Chips on a circuit-board line are lifted by the end of this part, the suction tip of a vacuum nozzle. We use 50,000 a year. Heights are from its rear end.

1. The nozzle's polymer holder is moulded round the first 2.6 mm, at 2.3 mm diameter h6. A 1.5 mm air hole in the holder meets the rear end. The tip must not pull out or twist.
2. The suction face lies at 6.9 ±0.01 mm.
3. The smallest chip is 1.6 x 0.8 mm and 0.45 mm thick. Hold it with 0.04 N at 60 kPa of vacuum, and never let it in, even end-on.
4. The face takes 5 N endwise and 15 N sideways.
5. Ceramic chips rub the face for a million placements. It is washed at 60 °C.
6. Resistance from the face to the holder is 2 x 10^8 ohms at most, and the camera needs a dark ground.

Rubbing by ceramic chips calls for a ceramic face, and the resistance limit for a black dissipative zirconia. A solid pin is pressed, drilled and slotted while green, fired, then ground and lapped.

Enough round hole for 0.04 N would be 0.92 mm across, wider than the chip. The opening is therefore 1.3 x 0.65 mm, or 0.83 mm², and gives 0.050 N. Two webs divide it into 0.3 mm ports that no chip can enter. They end 0.1 mm below the face, because the ports alone would give only 0.032 N.

Behind them runs a 1.1 mm channel. The stem keeps its full 2.3 mm up to the slanted flats, so 15 N sideways bends its root with 57 MPa. A short cone and the two flats lead to the 1.7 x 1.0 mm face.

Two cross grooves in the shank, 0.2 mm deep, fill with the holder's resin and lock the tip.

CAD program (OpenSCAD, mm):

```openscad
// Tip.

$fn = 96;
eps = 0.01;

STEM_D = 2.3;
STEM_L = 4.3;
FACE_L = 1.7;
FACE_W = 1.0;
POINT_L = 1.2;
FLAT_L = 2.5;
PORTS = 3;
PORT_PITCH = 0.5;
PORT_W = 0.3;
PORT_L = 0.65;
WEB_SETBACK = 0.1;  // the webs end under the face, so that the vacuum acts on all within the lip
WEB_L = 1.2;
PORT_DEPTH = 1.4;
CHANNEL_D = 1.1;
SHANK_L = 2.6;
// the holder's resin fills two cross grooves
ANCHOR_Z = 0.5;
ANCHOR_W = 0.8;
ANCHOR_AF = 1.9;
ANCHOR_R = 0.15;
TIP_L = SHANK_L + STEM_L;

// Extrudes a YZ profile along x, on both sides of the tip
module cross_cut() {
    rotate([90, 0, 90])
        linear_extrude(2 * STEM_D, center = true)
            for (side = [0, 1])
                mirror([side, 0]) children();
}

// The tip's outer form: a round stem, its point and two slanted flats.
module stem() {
    slope = (STEM_D - FACE_W) / 2 / FLAT_L;
    difference() {
        rotate_extrude()
            polygon([
                [0, 0],
                [STEM_D / 2, 0],
                [STEM_D / 2, TIP_L - POINT_L],
                [FACE_L / 2, TIP_L],
                [0, TIP_L]
            ]);
        cross_cut()
            polygon([
                [FACE_W / 2 - eps * slope, TIP_L + eps],
                [STEM_D / 2, TIP_L - FLAT_L],
                [STEM_D, TIP_L - FLAT_L],
                [STEM_D, TIP_L + eps]
            ]);
    }
}

module port() {
    hull()
        for (y = [-1, 1])
            translate([0, y * (PORT_L - PORT_W) / 2]) circle(d = PORT_W);
}

module tip() {
    difference() {
        stem();

        // Anchor grooves lock the shank against pulling and turning
        cross_cut()
            translate([ANCHOR_AF / 2, ANCHOR_Z])
                offset(r = ANCHOR_R) offset(delta = -ANCHOR_R)
                    square([STEM_D, ANCHOR_W]);

        // Channel
        translate([0, 0, -eps])
            cylinder(d = CHANNEL_D, h = TIP_L - WEB_L + eps);

        // Ports
        translate([0, 0, TIP_L - PORT_DEPTH])
            linear_extrude(PORT_DEPTH + eps)
                for (i = [0 : PORTS - 1])
                    translate([(i - (PORTS - 1) / 2) * PORT_PITCH, 0]) port();

        // Suction pocket over the webs
        translate([0, 0, TIP_L - WEB_SETBACK])
            linear_extrude(WEB_SETBACK + 2 * eps)
                square([(PORTS - 1) * PORT_PITCH, PORT_L], center = true);
    }
}

tip();
```
